Each finger of a prosthetic hand is worked by a stainless M4 x 0.7 screw that turns in place, and 240 a year are needed of the piece that changes this turning into a push and pull of up to 130 N. It slides 12.8 mm in a 7 mm aluminium bore, kept from turning by a link 1.5 mm thick with 4.4 mm eyes, which hangs on a 2 mm pin, 6 mm long, across the bore's axis. From that pin the screw's tip lies 17 mm behind when the finger is open and 4.2 mm behind when it is shut, and the screw's collar is then 22.9 mm behind; grease is renewed only at service.

Sliding on a stainless screw and in an aluminium bore with little grease calls for phosphor bronze. The piece is turned and tapped from bar, then forked and reamed.

It is nut and push rod in one. The outside is 6.95 mm, so it has 0.05 mm of play in the bore and 1.5 mm of metal round the thread.

The open finger fixes the length behind the pin. The tail reaches back 21.5 mm, so 4.5 mm of the screw is still inside, about 4 mm of it with full thread. At 130 N those threads see about 5 MPa. When the finger is shut, the same tail stays 1.4 mm off the collar. The thread is 18.8 mm deep, so the screw's tip doesn't run out of thread there.

In front a 1.8 mm slot takes the link and starts 3 mm behind the pin, to clear the eye's 2.2 mm radius. The pin is pressed into a hole 0.02 mm under its size and lies inside the outside diameter, so it can't scrape the bore.

CAD program (OpenSCAD, mm):

```openscad
// Drive nut of a finger. The thumb's sizes, the cross pin and the flat belong to the thumb's nut; with flat = False they don't shape this one.

$fn = 96;
eps = 1;

PRESS = 0.02; // a reamed hole is so much under its pin
LINK_PIN = 2;
LEAD_IN = 0.3;
PITCH = 0.7;
LINK_SLOT = 1.8;
LEAD_D = 4;
GUIDE_D = 7;
NUT_PLAY = 0.05;
NUT_NOSE = 2.5;
NUT_TAIL = 21.5;
NUT_FORK = 3;
NUT_THREAD = 18.8;
NUT_DRILLED = 19.9;

// A turned solid about x through corners (x, diameter).
module spun(corners) {
    rotate([0, 90, 0])
        rotate_extrude()
            polygon([for (c = corners) [c[1] / 2, c[0]]]);
}

// A blind thread at its major diameter, with the tap drill's hole and point under it, from z = 0 down.
module tapped_hole(size, pitch, thread, drilled) {
    core = (size - pitch) / 2;
    rotate_extrude()
        polygon([
            [0, eps],
            [size / 2, eps],
            [size / 2, -thread],
            [core, -thread],
            [core, -drilled],
            [0, -drilled - 0.6 * core]
        ]);
}

// Cross hole along y.
module pin_hole(x, z, d) {
    translate([x, 0, z])
        rotate([90, 0, 0])
            cylinder(d = d, h = 40, center = true);
}

function nut_profile() =
    let (d = GUIDE_D - NUT_PLAY)
    [
        [-NUT_TAIL, d - 2 * LEAD_IN],
        [LEAD_IN - NUT_TAIL, d],
        [NUT_NOSE - LEAD_IN, d],
        [NUT_NOSE, d - 2 * LEAD_IN]
    ];

module nut() {
    difference() {
        spun(concat([[-NUT_TAIL, 0]], nut_profile(), [[NUT_NOSE, 0]]));

        translate([-NUT_TAIL, 0, 0])
            rotate([0, -90, 0])
                tapped_hole(LEAD_D, PITCH, NUT_THREAD, NUT_DRILLED);

        translate([-NUT_FORK, -LINK_SLOT / 2, -5])
            cube([10, LINK_SLOT, 10]);

        pin_hole(0, 0, LINK_PIN - PRESS);
    }
}

nut();
```
